Inside a drill chuck, this screw moves three jaws forward to grip and pulls them back to open. Its rear end is the datum, and sizes run toward the drill.

It turns in a hardened body with an M10 × 1.5 left-hand thread, 20.1 mm long. The body's nose stands at 10.2 when the jaws are closed. At full opening it stands at 25, where it must stop the screw; the arbor's end is then 0.6 mm behind the datum.

The jaws sit 120 degrees apart. Each has a foot 4.97 mm wide, from 29 to 31.4, and above it a neck 2.8 mm wide up to 33.9. The feet slide 5.4 mm outward on opening, when their inner edges reach radius 5.5. A guide of 20.00 mm bore surrounds the front, with a step at 34.2 when closed.

Worst load is 10.7 kN of push with 8 N m of torque. It runs greased, but chips can enter. 8,000 a year.

Push and torque meet at the thread's undercut, so I size that first. At 8 mm it lies just below the thread root. It sees 10,700 / 50.3 = 213 MPa in compression and 80 MPa in torsion, which 16MnCr5 carries easily. Case-hardening protects the thread and slots from wear, and the thread is lapped with its body. The undercut has 1 mm corner radii.

The screw is turned from bar in one piece with its head. The head is 19.9 mm, free in the 20 mm bore, and its underside at 25 makes the opening stop.

Three radial T-slots, 6 mm wide and 2.6 mm high, take the jaw feet. They are open at the rim, so a cutter and a grinding point can reach the floors. The floors are 4 mm thick, and the metal between the slots stiffens them where the feet press outside the stem. Lips 2 mm thick leave a 3.2 mm throat for the necks and pull the jaws back. At full opening each foot still has about 4.5 mm of its length in the head.

The part in OpenSCAD (millimetres):

```openscad
// Pusher screw.

$fn = 96;

edge = 0.3;
jaw_count = 3;
screw_d = 10;
stem_l = 25;
stem_neck_d = 8;
stem_neck_l = 3;
stem_neck_r = 1;
stem_chamfer = 1;
head_d = 19.9;
floor_l = 4;
lip_l = 2;
tee_w = 6;  // T-slots, high enough to grind their floors
tee_l = 2.6;
throat_w = 3.2;
floor_z = stem_l + floor_l;
pusher_l = floor_z + tee_l + lip_l;
eps = 0.01;


// Points of a clockwise arc around (x, z).
function arc(x, z, r, from, to) =
    [for (a = [from : -360 / $fn : to]) [x + r * cos(a), z + r * sin(a)]];

module half_section() {
    neck_x = stem_neck_d / 2 + stem_neck_r;
    polygon(concat(
        [[0, 0], [screw_d / 2 - stem_chamfer, 0], [screw_d / 2, stem_chamfer]],
        // thread undercut
        arc(neck_x, stem_l - stem_neck_l + stem_neck_r, stem_neck_r, 270, 180),
        arc(neck_x, stem_l - stem_neck_r, stem_neck_r, 180, 90),
        [[head_d / 2 - edge, stem_l], [head_d / 2, stem_l + edge],
         [head_d / 2, pusher_l - edge], [head_d / 2 - edge, pusher_l],
         [0, pusher_l]]
    ));
}

module slot(width, height) {
    translate([0, -width / 2, floor_z])
        cube([head_d / 2 + eps, width, height]);
}

difference() {
    rotate_extrude() half_section();
    for (i = [0 : jaw_count - 1])
        rotate([0, 0, i * 360 / jaw_count]) {
            slot(tee_w, tee_l);
            slot(throat_w, tee_l + lip_l + eps);
        }
}
```
